In a robot's shoulder, fifteen cables and hoses of 4 to 7 mm lie round a servo motor and roll back and forth over it as the joint turns through 235°. They need a smooth drum to roll on.

- Datum: the motor's mounting face; distances run backward along its axis.
- Motor: 78 mm diameter to 68 mm, 72 mm to 104 mm, then 60 mm to its end at 124 mm.
- Two M3 threads in the end cover, 38 mm apart, on the diameter that points to the plug.
- A plug and its socket on one side: together 34 mm wide, ending 31 mm behind the face.
- The lines lie between 18 and 129.5 mm.
- From 53 to 100 mm the motor stands in a bore of 101.9 mm, through which the lines pass in one layer.
- Behind the motor is a cover, past which the motor turns; its inner face lies at 132 mm.
- Greased; the motor runs warm.
- It goes on from the rear, after the motor is fitted.
- 200 a year.

The lines need a low-friction surface that runs on past the motor's end, and every millimetre of wall comes out of their gap. Sintered PA12, tumbled smooth, suits a thin stepped cup at this volume.

The wall is 1.3 mm with 0.25 mm of play over the motor. The drum is then 81.1 mm over the front part and 75.1 mm over the rear. Inside the 101.9 mm bore that leaves 10.4 mm at the tightest place, for a single layer of 7 mm cable. A short cone joins the two diameters, so no line catches on a step.

The cup starts 16.5 mm behind the face and ends at 131 mm, which gives the outermost lines 1.5 mm to spare at each end and keeps the rim 1 mm off the cover. Its 2 mm floor lies on the motor's end cover, on two M3 screws, so the rim runs on past the motor.

A notch 38 mm wide, open to the front and ending 32 mm behind the face, lets it slide over the plug.

The part in CadQuery (millimetres):

```python
"""A2 sleeve, for the shoulder's motor. z = 0 is the motor's mounting face; distances behind it are negative z. The plug lies toward -x."""

import cadquery as cq

CLEAR = {3: 3.4, 4: 4.5, 5: 5.5, 6: 6.6, 8: 9, 10: 11}

# the large motor: diameter and length of each part, and its plug's box
FLANGE = 8
STATOR, BRAKE, RESOLVER = (78, 68), (72, 36), (60, 20)
LONG, SOCKET, PLUG = 22, 14, 20
END_SCREWS = 38  # span of the two M3 in a motor's end cover

LEADS = {2: 7, 3: 6, 4: 5, 5: 5, 6: 5}  # axis: diameter of its motor's power lead
LINER_WALL = 1.3
LINER_FLANGE = 2
LINER_GAP = 0.25

A2_MOTOR_Y = 23
OUTER_Y, INNER_Y = -92.5, -9  # the legs of the A2 loop


def drum(part):
    """The radius of a sleeve over that part of a motor."""
    return part[0] / 2 + LINER_GAP + LINER_WALL


# Where stator housing and resolver end, behind the mounting face.
shoulder = -STATOR[1]
end = -(STATOR[1] + BRAKE[1] + RESOLVER[1])

bundle = sum(LEADS.values())
front = INNER_Y + (bundle / 2 + 1.5) - A2_MOTOR_Y
back = OUTER_Y - (bundle / 2 + 1.5) - A2_MOTOR_Y
large, small = drum(STATOR), drum(BRAKE)
wide, narrow = large - LINER_WALL, small - LINER_WALL

cup = (
    cq.Workplane("XZ")
    .polyline([
        (wide, front), (large, front), (large, shoulder - 1), (small, shoulder - 4), (small, back), (narrow, back),
        (narrow, end - LINER_FLANGE), (0, end - LINER_FLANGE), (0, end), (narrow, end),
        (narrow, shoulder - 3.3), (wide, shoulder - 0.3),
    ])
    .close()
    .revolve(360, (0, 0), (0, 1))
)

# opening for the plug
opening = cq.Workplane("XY").box(
    2 * large, SOCKET + PLUG + 4, FLANGE + LONG + 2, centered=(False, True, False)
).translate((-2 * large, 0, -FLANGE - LONG - 2))
cup = cup.cut(opening)

# holes for the end cover's screws
screws = (
    cq.Workplane("XY", origin=(0, 0, end - LINER_FLANGE))
    .pushPoints([(END_SCREWS / 2, 0), (-END_SCREWS / 2, 0)])
    .circle(CLEAR[3] / 2)
    .extrude(LINER_FLANGE)
)
cup = cup.cut(screws)

result = cup
```
